10,400 ground plates a year are needed for the tracks of a 50 t excavator, each 900 mm wide to spread its weight on soft banks, and each gripping the soil when the machine pushes. Each is bolted to one chain link with four M24 bolts, 44 mm fore and aft and 85 mm to either side of the link's middle; the links follow each other at 215.9 mm, and their rails support the plate out to 110 mm from the middle. A stone under one end can load it with one roller's share, 60 kN, and it grinds through clay and gravel all day.

A stone at the end acts 340 mm outside the rail and bends the shoe with 20.4 kN m. A flat 16 mm plate has a section modulus of only 9,000 mm³ and would fold. The bars that grip the ground also stiffen it: three ribs, 32 mm high at 88 mm pitch, raise the modulus at their tips to about 31,000 mm³.

That still means about 660 MPa, which rules out structural steel. I choose 42CrMo4, quenched and tempered. At more than 10,000 pieces a year a forging die pays for itself, and it forms plate and ribs in one blow sequence. The ribs taper from about 28 to 18 mm and the ends slope by 7 degrees, so the forging leaves the die.

The shoe is 212 mm long, which leaves 3.9 mm to the next. The bolt holes, 26 mm, lie midway between ribs, where a 36 mm hexagon has room.

The model, in CadQuery:

```python
"""Track shoe."""

import cadquery as cq

CLEAR = {3: 3.2, 6: 6.6, 8: 9, 10: 11, 12: 13.5, 16: 18, 20: 22, 24: 26, 36: 39, 48: 50}
RAIL_Y = 85
SHOE_W, SHOE_L, SHOE_T, GROUSER_H, GROUSER_PITCH = 900, 212, 16, 32, 88
SHOE_BOLTS = [(x, y) for x in (-GROUSER_PITCH / 2, GROUSER_PITCH / 2) for y in (-RAIL_Y, RAIL_Y)]


def shoe_forging():
    top, grousers = SHOE_T + GROUSER_H, []
    for x in (GROUSER_PITCH, 0, -GROUSER_PITCH):
        grousers += [(x + 14, SHOE_T), (x + 9, top), (x - 9, top), (x - 14, SHOE_T)]
    ends = (
        cq.Workplane("YZ")
        .polyline([
            (-SHOE_W / 2 - 6, -top),
            (SHOE_W / 2 + 6, -top),
            (SHOE_W / 2 - 12, 2 * top),
            (-SHOE_W / 2 + 12, 2 * top),
        ])
        .close()
        .extrude(SHOE_L, both=True)
    )
    return (
        cq.Workplane("XZ")
        .polyline([(-SHOE_L / 2, 0), (SHOE_L / 2, 0), *grousers[1:-1]])
        .close()
        .extrude(SHOE_W / 2 + 1, both=True)
        .edges("|Y")
        .filter(lambda e: abs(e.Center().z - SHOE_T) < 0.1)
        .fillet(4)
        .intersect(ends)
    )


result = (
    shoe_forging()
    .faces("<Z")
    .workplane(origin=(0, 0, 0))
    .pushPoints(SHOE_BOLTS)
    .hole(CLEAR[24])
)
```
